We need the small gear that sits on the drive motor of a field robot. Measure everything from the motor's mounting face.

The motor's shaft is 3.175 mm thick and ends 14 mm out. From 5 mm to its tip it has a flat, 1.3 mm from the axis. The motor bolts to a 3 mm wall, so the first 3 mm are taken. The mating gear is acetal with 90 teeth, module 0.5, 20° pressure angle; its teeth lie 4 to 9 mm out, and the centres are 27.25 mm apart, with some adjustment.

The motor turns at up to 21,000 rpm. A clutch behind the large gear limits the torque here to 0.21 N m. The gears run open and meet dust. The gear must come off with a hand tool, because technicians change motors. Quantity: 20 a year.

The centres fix the teeth: 2 × 27.25 / 0.5 − 90 = 19. The mating gear is acetal, so this one is steel, which carries heat away and holds a thread. It is turned and hobbed from 42CrMo4, then blackened against rust.

- **Face:** 5.7 mm, from 3.5 to 9.2 mm out. It overlaps the mating teeth at both ends and stays 0.5 mm off the wall.
- **Strength:** 0.21 N m at 4.75 mm radius is 44 N. Over 5 mm of contact the root bears about 57 MPa, little for this steel.
- **Hub:** 8 mm thick, under the 8.25 mm root circle, so the hob runs out over it. It ends level with the shaft.
- **Fixing:** an M3 set screw through the hub, 11.6 mm out, bears on the flat. The 2.4 mm wall gives it nearly five turns.
- **Bore:** 3.195 mm, a slip fit that comes off by hand.

CAD program (CadQuery, mm):

```python
"""Pinion. z runs outward along the motor's shaft; the motor's mounting face lies at z = 17."""

import math
import cadquery as cq

PRESSURE_ANGLE, BACKLASH = 20, 0.06
FINE_MODULE = 0.5
PINION_TEETH = 19


def polar(radius, degrees):
    return (radius * math.cos(math.radians(degrees)), radius * math.sin(math.radians(degrees)))


PINION_X, PINION_HUB_D, PINION_END_X, SET_SCREW_X, PINION_BORE = (20.5, 26.2), 8, 31, 28.6, 3.195


def tip_d(module, teeth):
    return module * (teeth + 2)


def cut_teeth(blank, module, teeth, span):
    """Cuts the involute gaps into a gear blank; one tooth is centred on +x."""
    pitch, angle = module * teeth / 2, math.radians(PRESSURE_ANGLE)
    base, root, outer = pitch * math.cos(angle), pitch - 1.25 * module, pitch + 1.2 * module

    def half_tooth(r):
        roll = math.acos(min(base / r, 1))
        return math.degrees((math.pi * module / 2 - BACKLASH) / (2 * pitch) + math.tan(angle) - angle - math.tan(roll) + roll)

    step = 360 / teeth
    near = [polar(r, half_tooth(r)) for r in (root, base, pitch, outer)]
    far = [polar(r, step - half_tooth(r)) for r in (root, base, pitch, outer)]
    gap = (
        cq.Workplane("XY", origin=(0, 0, span[0]))
        .moveTo(*near[1])
        .threePointArc(near[2], near[3])
        .lineTo(*far[3])
        .threePointArc(far[2], far[1])
        .lineTo(*far[0])
        .lineTo(*near[0])
        .close()
        .extrude(span[1] - span[0])
    )
    for k in range(teeth):
        blank = blank.cut(gap.rotate((0, 0, 0), (0, 0, 1), k * step))
    return blank


pinion = (
    cq.Workplane("XY", origin=(0, 0, PINION_X[0]))
    .circle(tip_d(FINE_MODULE, PINION_TEETH) / 2)
    .extrude(PINION_X[1] - PINION_X[0])
    .faces("<Z")
    .edges()
    .chamfer(0.2)
    .faces(">Z")
    .workplane()
    .circle(PINION_HUB_D / 2)
    .extrude(PINION_END_X - PINION_X[1])
    .faces(">Z")
    .edges()
    .chamfer(0.2)
    .faces(">Z")
    .workplane()
    .hole(PINION_BORE)
)
pinion = cut_teeth(pinion, FINE_MODULE, PINION_TEETH, PINION_X)

set_screw = cq.Workplane("YZ", origin=(0, 0, SET_SCREW_X)).circle(3 / 2).extrude(PINION_HUB_D)

result = pinion.cut(set_screw)
```
